Each of two differentials in a robot gearbox needs a housing that is also its output. Heights count from the centre of its bevel gears.

- Four bevel pinions run on two crossed 4 mm pins, 38 long. Their thrust shims bear at 14.5 from the axis.
- A side gear's back is at z = 10. Behind it sits its shaft's bearing, 14 outside, with a 15 flange at z = 10 to 11 and 3 more of width.
- A lid closes the open end at z = -11. It brings a 30.47 spigot, 2 long, four M3 screws and two 3 mm dowels on an 18.8 radius.
- At the other end it turns in a bearing of 25 bore, z = 21.1 to 25.1. A pulley there enters the bearing from outside, down to z = 23.6. It has three keys, 5 wide and 3.6 deep in the housing, reaching z = 19.8 and 10.5 from the axis, and three 2.5 mm screws on an 8.6 radius. The second housing has a plain cap there instead, with the same screws and no keys.
- An 11 mm spacer passes through that end.
- An equal housing turns 48.2 away.
- Torque 1.9 N m, 870 rpm, greased.
- Eight a year.

Everything goes in through one open end, so the pins drop into slots that run from the joint up to the centre. The slots stop 19.2 from the axis and leave 3.8 of wall, so the pins cannot escape. Their four ends carry 1.9 N m at about 16.8, or 28 N each, which is 1.6 MPa on the plastic.

At that pressure printed PLA serves, and it spares machining a hollow shape from solid. The body is 46 across, 2.2 clear of its neighbour. Four flats at 14.5 back the shims.

A print alone is not round enough for bearings. The joint, its 30.5 register, the 13.92 bearing seat and the 25 neck are turned afterwards, and the dowel holes are reamed. The lid's spigot enters the register with 0.03 of play. Its screws go into heat-set M3 inserts.

The neck carries the keyways and screw pilots, and an 11.8 bore clears the spacer. It is printed neck down on supports, so that the inside needs none.

CAD program (CadQuery, mm):

```python
"""Drum cup. The carrier."""

import math
import cadquery as cq


def polar(start, length, angle):
    """The point that lies length from start, at angle to +x."""
    return start[0] + length * math.cos(math.radians(angle)), start[1] + length * math.sin(math.radians(angle))


PLATE_T = 3
STUB = 13
OUTER_BAY, MIDDLE_BAY = 35, 45
BOTTOM_Z = STUB
LOWER_Z = BOTTOM_Z + PLATE_T + OUTER_BAY
UPPER_Z = LOWER_Z + PLATE_T + MIDDLE_BAY
CHAMFER = 0.3
INSERT_M3 = (4, 5)
FORMING_PILOT = 2
SLEEVE_BORE = 11.8
BEARING_W, BEARING_FLANGE = 4, 1
BEARING_D = 14
NECK_D = 25
NECK_LAND_D = 27
PLASTIC_TIGHT = 0.03
PLASTIC_SEAT_D, SEAT_CHAMFER = BEARING_D - 0.08, 0.2  # bored in PLA, which keeps 0.05 of this grip at 55 C
DRUM_D, DRUM_GAP = 46, 0.5
DRUM_FLOAT = 0.4  # the upper neck bearing's flange stands off its plate and takes up the drum's length
NECK_L = 2.3
NECK_SCREW_R, NECK_HOLE_DEPTH = 8.6, 6.8
KEY_W, KEY_R, KEY_H, KEY_PLAY = 5, 10.5, 3.6, 0.3  # three keys on a neck's pulley carry its torque
CAVITY_D = 30.5
THRUST_FACE = 14.5
SPIGOT_L = 2
LID_SCREW_R = 18.8
LID_SCREW_ANGLE = 45
LID_DOWEL_ANGLE = 22.5
DOWEL = (3, 8)
SIDE_BACK = 10
PIN_D = 4
PIN_L = 38
FLOOR_2 = LOWER_Z + BEARING_W
CEILING_2 = UPPER_Z - BEARING_FLANGE
DRUM_Z = (FLOOR_2 + CEILING_2) / 2
DRUM_HALF = CEILING_2 - DRUM_Z - DRUM_GAP
LID_FACE = SIDE_BACK + BEARING_FLANGE


def revolved(*points):
    """A solid turned about the z axis, from the (radius, z) points of its half section."""
    return cq.Workplane("XZ").polyline(points).close().revolve(360, (0, 0, 0), (0, 1, 0))


def ring_of(radius, count, start=0):
    return [polar((0, 0), radius, start + 360 * k / count) for k in range(count)]


NECK_SCREWS = ring_of(NECK_SCREW_R, 3)
LID_SCREWS = ring_of(LID_SCREW_R, 4, LID_SCREW_ANGLE)
LID_DOWELS = ring_of(LID_SCREW_R, 2, LID_DOWEL_ANGLE)
CUP_HALF = DRUM_HALF - DRUM_FLOAT
CUP_END = CUP_HALF + DRUM_GAP + NECK_L
SEAT_FLOOR = LID_FACE + BEARING_W - BEARING_FLANGE + 0.2
REGISTER_L, DOWEL_HOLE = SPIGOT_L + 0.5, DOWEL[1] / 2 + 2


def neck(end):
    """The (radius, z) outline of a drum's neck, with a land for the bearing's inner ring; z counts from the drum's middle."""
    land = end - NECK_L
    return [(NECK_LAND_D / 2, land - DRUM_GAP), (NECK_LAND_D / 2, land), (NECK_D / 2, land), (NECK_D / 2, end - CHAMFER), (NECK_D / 2 - CHAMFER, end), (0, end)]


def neck_bores(body, end):
    """Seat of the half shaft's bearing, whose flange lies on the flat inner face; the way through for its spacer; keyways and screw holes."""
    seat_r, sleeve_r = PLASTIC_SEAT_D / 2, SLEEVE_BORE / 2
    body = body.cut(revolved(
        (0, LID_FACE), (seat_r + SEAT_CHAMFER, LID_FACE), (seat_r, LID_FACE + SEAT_CHAMFER),
        (seat_r, SEAT_FLOOR), (sleeve_r, SEAT_FLOOR), (sleeve_r, end), (0, end),
    ))
    depth = KEY_H + 0.4
    keyway = cq.Workplane("XY", origin=(0, 0, end - depth)).box(
        KEY_R + KEY_PLAY, KEY_W + KEY_PLAY, depth, centered=(False, True, False)
    )
    for angle in (60, 180, 300):  # between the neck's screws
        body = body.cut(keyway.rotate((0, 0, 0), (0, 0, 1), angle))
    screws = (
        cq.Workplane("XY", origin=(0, 0, end))
        .pushPoints(NECK_SCREWS)
        .circle(FORMING_PILOT / 2)
        .extrude(-NECK_HOLE_DEPTH)
    )
    return body.cut(screws)


def lid_holes(points, d, depth):
    """Round holes up from the cup's open face."""
    return cq.Workplane("XY", origin=(0, 0, -LID_FACE)).pushPoints(points).circle(d / 2).extrude(depth)


r = DRUM_D / 2
room = (
    cq.Workplane("XY")
    .circle(CAVITY_D / 2)
    .extrude(LID_FACE, both=True)
    .intersect(cq.Workplane("XY").box(2 * THRUST_FACE, 2 * THRUST_FACE, 2 * DRUM_D))
)
for plane in ("XZ", "YZ"):
    room = room.union(
        cq.Workplane(plane)
        .center(0, -LID_FACE)
        .slot2D(2 * LID_FACE + PIN_D + 0.1, PIN_D + 0.1, 90)
        .extrude(PIN_L / 2 + 0.2, both=True)
    )

part = revolved(
    (0, -LID_FACE), (r - 0.5, -LID_FACE), (r, 0.5 - LID_FACE), (r, CUP_HALF - 0.8), (r - 0.8, CUP_HALF), *neck(CUP_END)
)
part = part.cut(room).cut(lid_holes([(0, 0)], CAVITY_D, REGISTER_L))
part = neck_bores(part, CUP_END)
part = part.cut(lid_holes(LID_SCREWS, INSERT_M3[0], INSERT_M3[1] + 2))
part = part.cut(lid_holes(LID_DOWELS, DOWEL[0] - PLASTIC_TIGHT, DOWEL_HOLE))

result = part
```
